The battery of a long-range quadcopter rides on a deck above the electronics. Design that deck.

Measure from the body centre, x right and y forward. Eight posts support it, with M3 screws from above, at (±23, ±37.5), (±26.5, 89) and (±16, -99.5). The pack weighs 2 kg and presses with 90 N in a full-throttle climb, through a pad 25 x 62 mm centred at (0, 3.5). A strap holds it down.

Two camera plates, 2.5 mm thick, come up from below at x ±10.75. Each has a 6 mm tab at y 88 and a horn that begins at y 102.5. The camera between them tilts up by as much as 40 degrees. An aerial socket goes at y -85.5, and needs an 8 mm hole and two M2 screws 12.2 mm apart.

Every gram counts up here. We make 5,000 a year.

The pack's load falls between the four middle posts, 75 mm apart lengthwise. There the moment is 45 x 37.5 - 45 x 15.5 = 990 N mm. Carbon fibre and epoxy laminate 2 mm thick and 48 mm wide takes it at 31 MPa, so I stay with that thin sheet and rout the outline.

The 48 mm waist runs from y 30 to -29. It gives the strap a place, and the wider shoulders at both ends keep it there. Two windows, ahead of and behind the waist, save mass where the pad doesn't rest.

At the front, a 19 mm wide notch opens the deck over the tilting camera. The front edge stops at y 101.5, 1 mm short of the horns. The tab slots have 0.1 mm of play, 1.6 mm corner reliefs, and a 0.3 mm chamfer on the underside, where the tabs enter. The socket gets an 8 mm hole between two of 2.2 mm.

The model, in FreeCAD:

```python
"""Top plate. The battery deck, underside up: the tabs enter its slots from that side."""

import math

import FreeCAD as App
import Part
from FreeCAD import Vector

TOP_T = 2
CAMERA_T = 2.5
M3_CLEAR = 3.4
LEAD_IN = 0.3
TAB_PLAY = 0.1
RELIEF_D = 1.6  # corner relief of a tab slot
ROOT_POST = (23, 37.5)
FRONT_POST = (26.5, 89)
REAR_POST = (16, -99.5)
TOP_HALF = [(9.5, 92, 8), (9.5, 101.5, 1), (27, 101.5, 10), (31.5, 87, 5), (25.5, 80.5, 3), (27, 35, 3), (24, 30, 3), (24, -29, 3), (27.5, -34, 3),
            (27, -43, 3), (23, -49.5, 4), (20.5, -103, 2), (13, -103, 2), (11, -96, 3), (6, -93.5, 6)]
DECK_FRONT_WINDOW = [(0, 82, 1.5), (4.5, 78, 2), (4.5, 53, 2), (0, 49, 1.5)]
DECK_REAR_WINDOW = [(0, -42.5, 1.5), (8, -50, 2), (5.5, -71.5, 2), (0, -75.5, 1.5)]
AERIAL_Y, AERIAL_D, AERIAL_PITCH, AERIAL_SCREW = -85.5, 8, 12.2, 2.2  # two-hole SMA flange, with M2 screws
CAMERA_GAP = 19
CAMERA_X = (CAMERA_GAP + CAMERA_T) / 2
TAB_L = 6
UPPER_TAB = 88
QUADRANTS = [(-1, 1), (1, 1), (1, -1), (-1, -1)]  # front left, front right, rear right, rear left


def four(x, y):
    return [(sx * x, sy * y) for sx, sy in QUADRANTS]


def pair(x, y):
    return [(-x, y), (x, y)]


POSTS = four(*ROOT_POST) + pair(*FRONT_POST) + pair(*REAR_POST)


def across_y(half):
    """A whole outline from its right half."""
    return half + [(-x, y, r) for x, y, r in reversed(half) if x]


def joined(arcs):
    """A face bounded by the arcs, in order, with straight lines between them."""
    edges = []
    for i, (start, middle, end) in enumerate(arcs):
        following = arcs[(i + 1) % len(arcs)][0]
        edges.append(Part.Arc(start, middle, end).toShape())
        edges.append(Part.LineSegment(end, following).toShape())
    return Part.Face(Part.Wire(edges))


def outline(corners):
    """A face through the corners, each rounded to its own radius."""
    points = [Vector(x, y, 0) for x, y, radius in corners]
    arcs = []
    for i, corner in enumerate(points):
        radius = corners[i][2]
        to_last = (points[i - 1] - corner).normalize()
        to_next = (points[(i + 1) % len(points)] - corner).normalize()
        inward = (to_last + to_next).normalize()
        half_angle = to_last.getAngle(to_next) / 2
        reach = radius / math.tan(half_angle)
        arcs.append((corner + to_last * reach,
                     corner + inward * (radius / math.sin(half_angle) - radius),
                     corner + to_next * reach))
    return joined(arcs)


def tab_slot(x, y):
    """A face of the slot for a camera plate's tab, with corners relieved for the cutter."""
    wide, long = CAMERA_T + TAB_PLAY, TAB_L + TAB_PLAY
    w, l, r = wide / 2, long / 2, RELIEF_D / 2
    arcs = []
    for sx, sy in QUADRANTS:
        first, last = (l, l - 2 * r) if sx == sy else (l - 2 * r, l)
        arcs.append((Vector(x + sx * w, y + sy * first, 0),
                     Vector(x + sx * (w + r), y + sy * (l - r), 0),
                     Vector(x + sx * w, y + sy * last, 0)))
    return joined(arcs)


def top_rims(plate):
    """The edges round all openings that a plate's upper face has so far."""
    top = max(plate.Faces, key=lambda face: face.CenterOfMass.z)
    return [edge for rim in top.Wires if not rim.isSame(top.OuterWire) for edge in rim.Edges]


def hole(x, y, diameter):
    return Part.makeCylinder(diameter / 2, TOP_T, Vector(x, y, 0))


up = Vector(0, 0, TOP_T)
plate = outline(across_y(TOP_HALF)).extrude(up)
plate = plate.cut([tab_slot(x, y).extrude(up) for x, y in pair(CAMERA_X, UPPER_TAB)])
plate = plate.makeChamfer(LEAD_IN, top_rims(plate))

openings = [outline(across_y(window)).extrude(up) for window in (DECK_FRONT_WINDOW, DECK_REAR_WINDOW)]
openings += [hole(x, y, M3_CLEAR) for x, y in POSTS]
openings.append(hole(0, AERIAL_Y, AERIAL_D))
openings += [hole(x, y, AERIAL_SCREW) for x, y in pair(AERIAL_PITCH / 2, AERIAL_Y)]

result = plate.cut(openings)
Part.show(result)
```
